This upright joins the three castings of a hand citrus press and takes the whole pressing force, up to 6 kN, which acts 80 mm in front of its axis and pulls the upper casting away from the middle one. From its lower end, a base holds it in a 22 mm socket with a 118° drilled point, where an M10 countersunk bolt reaches 20 mm up into it and an M8 set screw from behind, at 14 mm, must fix its heading; a bracket with a 22 mm bore surrounds it from 103 to 152 mm, and a head with a 22 mm blind socket from 282 mm to the top at 332 mm. Bracket and head are each held by a 6 mm spring pin driven in from the back, at 122 and 322 mm. It stands in view, is splashed with juice, and 30,000 are made a year.

Bending decides this part: 6 kN × 80 mm = 480 Nm. A 21.9 mm round bar has a section modulus of 1,031 mm³, so it sees 465 MPa, plus 16 MPa of tension. Mild steel would bend. Bar of 42CrMo4, bought quenched and tempered, yields at about 750 MPa and needs no heat treatment afterwards.

The pin holes cut the most stressed fibres at front and back. They therefore lie 30 mm inside the bracket and 40 mm inside the head, where the castings have taken over much of the moment. Each has a small countersink at the back to lead the pin in.

The foot is turned to a cone that centres in the socket's point, and tapped M10 for 23 mm. A flat 12 mm long, 9.5 mm from the axis, sets the heading. The bar is ground 0.1 mm under the bores and chromed against juice.

CAD program (OpenSCAD, mm):

```openscad
// Column.

$fn = 96;

TAPPED = [[4, 0.7, 9, 11], [6, 1, 13, 15], [10, 1.5, 23, 27]];  // thread: pitch, depth tapped, depth drilled
PLAY = 0.1;
COLUMN_D = 22;
COLUMN_Z = 28;
COLUMN_L = 332;
COLUMN_CHAMFER = 1;
COLUMN_FOOT = [[7, 0], [10, 1.8], [(COLUMN_D - PLAY) / 2, 4]];  // seats in the 118 degree point of its drilled socket
BOLT_D = 10;
PIN_D = 6;
PIN_LEAD = 7.5;  // the column's holes are countersunk
RING_PIN_Z = 150;
HEAD_PIN_Z = 350;
// the flat that sets the column's heading in the base
FLAT_X = 9.5;
FLAT_Z = 42;
FLAT_L = 12;

thread = TAPPED[search(BOLT_D, TAPPED)[0]];
pitch = thread[1];
tapped = thread[2];
drilled = thread[3];

eps = 0.01;

module shaft() {
    r = (COLUMN_D - PLAY) / 2;
    rotate_extrude()
        polygon(concat(
            [[0, 0]],
            COLUMN_FOOT,
            [
                [r, COLUMN_L - COLUMN_CHAMFER],
                [r - COLUMN_CHAMFER, COLUMN_L],
                [0, COLUMN_L]
            ]
        ));
}

module bolt_hole() {
    translate([0, 0, -eps]) {
        cylinder(d = BOLT_D, h = tapped + eps);
        cylinder(d = BOLT_D - pitch, h = drilled + eps);
    }
}

module pin_hole() {
    translate([-COLUMN_D / 2, 0, 0])
        rotate([0, 90, 0]) {
            cylinder(d = PIN_D, h = COLUMN_D);
            cylinder(d1 = PIN_LEAD, d2 = 0, h = PIN_LEAD / 2);
        }
}

module flat() {
    translate([-FLAT_X - COLUMN_D / 2, 0, FLAT_Z - COLUMN_Z])
        cube([COLUMN_D, COLUMN_D, FLAT_L], center = true);
}

module column() {
    difference() {
        shaft();
        bolt_hole();
        for (z = [RING_PIN_Z, HEAD_PIN_Z])
            translate([0, 0, z - COLUMN_Z])
                pin_hole();
        flat();
    }
}

column();
```
